The electrics in a robot's foot sit behind a removable steel panel. Coolant spray and iron dust must stay out at the joint between panel and foot.

- Panel: 3 mm steel, 680 x 164 mm, corner radius 6 mm.
- Opening in the foot, about the panel's centre: 620 x 124 mm, corner radius 10 mm. Boards and wires pass through it.
- Eight M6 screws, from the same centre at ±110 and ±325 mm along and ±73 mm across. They draw the panel down to 4 mm from the foot.
- The foot's face is a rough casting and isn't machined.
- The panel comes off now and then to change a battery; the seal should survive that.
- 400 a year.

A rough cast face and a thin panel with screws up to 220 mm apart rule out a hard, thin gasket, as it would bridge the hollows. Foam 6 mm thick, pressed to 4 mm, follows both and needs little force, so the panel doesn't bow between its screws. The cells are closed, so the rim doesn't soak up coolant.

The outline is the panel's own and the window matches the opening. This leaves a frame 30 mm wide at the ends and 20 mm along the sides. The screws pass through 10 mm holes in the frame, with 6 mm of foam between hole and opening, so water that creeps along a thread still meets a seal.

Foam alone doesn't stop the panel at 4 mm: a screw tightened hard crushes the foam round it and bows the panel. So each screw has a steel sleeve, 4 mm long, 10 mm outside and 6.6 mm inside, and the gasket's holes are sized to take it. The eight sleeves are bought, and are put into the gasket before the panel goes on.

It is a single piece without joints at the corners. A steel-rule die cuts outline, window and holes in one stroke.

CAD program (FreeCAD, mm):

```python
"""Panel gasket."""

import FreeCAD as App
import Part
from FreeCAD import Vector


def grid(us, vs):
    return tuple((u, v) for u in us for v in vs)


PANEL_SIZE = (680, 164)
PANEL_WINDOW = (620, 124)
PANEL_POINTS = grid([-325, -110, 110, 325], [-73, 73])
FOAM = 6
SLEEVE_D = 10  # of the steel sleeve on each screw, 4 long, that stops the panel


def oblong(size, thickness, corner):
    w, h = size
    block = Part.makeBox(w, h, thickness, Vector(-w / 2, -h / 2, 0))
    uprights = [e for e in block.Edges if e.BoundBox.ZLength > thickness / 2]
    return block.makeFillet(corner, uprights)


def discs(d, thickness, points):
    return [Part.makeCylinder(d / 2, thickness, Vector(u, v, 0)) for u, v in points]


window = oblong(PANEL_WINDOW, FOAM, corner=10)
result = oblong(PANEL_SIZE, FOAM, corner=6).cut([window, *discs(SLEEVE_D, FOAM, PANEL_POINTS)])
Part.show(result)
```
